A lineman turns this screw from the ground with a hooked insulated stick to close a clamp on a conductor. Distances are from the screw's tip.
- Stick hook: needs an eye 19 mm inside and 33 mm outside.
- Nut: 3/4-6 Acme, 29 mm long, in a cast aluminium body. The tip stands 16 mm beyond the nut when open and 74.5 mm when closed.
- With the clamp closed, the eye's centre must stay at least 40 mm outside the nut.
- Jaw socket: 14.5 mm bore, with a steel washer on its floor for the tip, 16 mm inside the mouth. Two 6 mm dogs, centred 8.5 mm from the tip and reaching in to a 5.2 mm radius, let the screw pull the jaw back. They must never take the closing thrust, even as the tip wears.
- Torque 25 N m; thrust up to 12.5 kN; pull up to 11.5 kN.
- The setting must hold without a lock.
- Outdoors; 3,000 a year.

Aluminium bronze runs in a greased aluminium nut without seizing and resists weather. The grease must also keep rain out of the thread, where the bronze would corrode the aluminium. The flat eye and round shank part cleanly between forging dies; the shank is then turned and threaded.

The thread runs from 17 to 132 mm, so at least 23 mm of the nut is engaged at both ends of travel. Its 4.6° lead angle is below the friction angle, 5.9° even at 0.10, so it holds itself.

The eye's centre is at 152 mm, which leaves it 48.5 mm outside the nut when closed. Its ring is oval, 7 mm radially and 11.5 mm thick, because the stick's torque bends it sideways.

The pilot is 14.25 mm. Its groove is 7.5 mm wide with a 10 mm floor. The dogs have 0.3 mm of play on the pulling side and 1.2 mm on the other. The allowance for tip wear is 1.1 mm: the thread's chamfered shoulder, which starts 17 mm from the tip, then meets the socket's mouth, just before the dogs would touch. The groove floor is the weakest section: 12,500/78.5 = 159 MPa in compression.

The model, in CadQuery:

```python
"""Eye screw."""

from math import radians, tan
import cadquery as cq

EYE_D, EYE_PITCH, EYE_BORE = 19.05, 25.4 / 6, 15  # 3/4-6 Acme
ACME_ANGLE, ROOT_PLAY, FLANK_PLAY = 29, 0.35, 0.08  # class 2G of ASME B1.5 and B1.8
RETAINER_Z = 7.5
DOG_D = 6
SOCKET_D = 14.5
PILOT_L = 16
EYE_Z, EYE_OD, EYE_ID, NECK_D = -152, 33, 19, 13
EYE_T = 11.5  # the ring is oval in section, to take the stick's torque
EYE_THREAD = (-132, -17)
PILOT_D, GROOVE_D = SOCKET_D - 0.25, 10
GROOVE_Z = [RETAINER_Z - PILOT_L + z for z in (-DOG_D / 2 - 1.2, DOG_D / 2 + 0.3)]


def acme_root(depth, pitch):
    """The width of a groove's floor."""
    return pitch / 2 + FLANK_PLAY - (depth + ROOT_PLAY) * tan(radians(ACME_ANGLE / 2))


def acme_groove(crest, root, pitch, start, end):
    """The turns of a right-hand Acme groove between two radii; it runs out past start and end."""
    half, lip = acme_root(abs(crest - root), pitch) / 2, crest + 0.2 * (crest - root)
    mouth = half + abs(lip - root) * tan(radians(ACME_ANGLE / 2))
    turn = (
        cq.Workplane("XZ")
        .polyline([(root, -half), (lip, -mouth), (lip, mouth), (root, half)])
        .close()
        .sweep(cq.Wire.makeHelix(pitch, pitch, root), isFrenet=True)
        .val()
    )
    count = int((end - start) / pitch + 2.5)
    return cq.Workplane().newObject([turn.moved(cq.Location((0, 0, end - k * pitch))) for k in range(count)])


def eye():
    ring = (
        cq.Workplane("XY", origin=(0, 0, EYE_Z))
        .moveTo((EYE_OD + EYE_ID) / 4, 0)
        .ellipse((EYE_OD - EYE_ID) / 4, EYE_T / 2)
        .revolve(360, (0, 0, 0), (0, 1, 0))
    )
    neck = EYE_Z + EYE_ID / 2 + 1
    top = EYE_THREAD[0] + 1
    profile = (
        cq.Sketch()
        .polygon([(0, neck), (3, neck), (NECK_D / 2, neck + 2), (NECK_D / 2, top), (0, top), (0, neck)])
        .vertices(cq.selectors.NearestToPointSelector((NECK_D / 2, neck + 2, 0)))
        .fillet(5)
    )
    return ring.union(cq.Workplane("XZ").placeSketch(profile).revolve(360, (0, 0, 0), (0, 1, 0)))


(start, end), r, pilot = EYE_THREAD, EYE_D / 2, PILOT_D / 2
low, high = GROOVE_Z
screw = (
    cq.Workplane("XZ")
    .polyline(
        [
            (0, start),
            (NECK_D / 2, start),
            (r, start + r - NECK_D / 2),
            (r, end - r + pilot),
            (pilot, end),
            (pilot, low),
            (GROOVE_D / 2, low),
            (GROOVE_D / 2, high),
            (pilot, high),
            (pilot, -1),
            (pilot - 1, 0),
            (0, 0),
        ]
    )
    .close()
    .revolve(360, (0, 0, 0), (0, 1, 0))
    .cut(acme_groove(r, EYE_BORE / 2 - ROOT_PLAY, EYE_PITCH, start, end))
    .union(eye())
)

result = screw
```
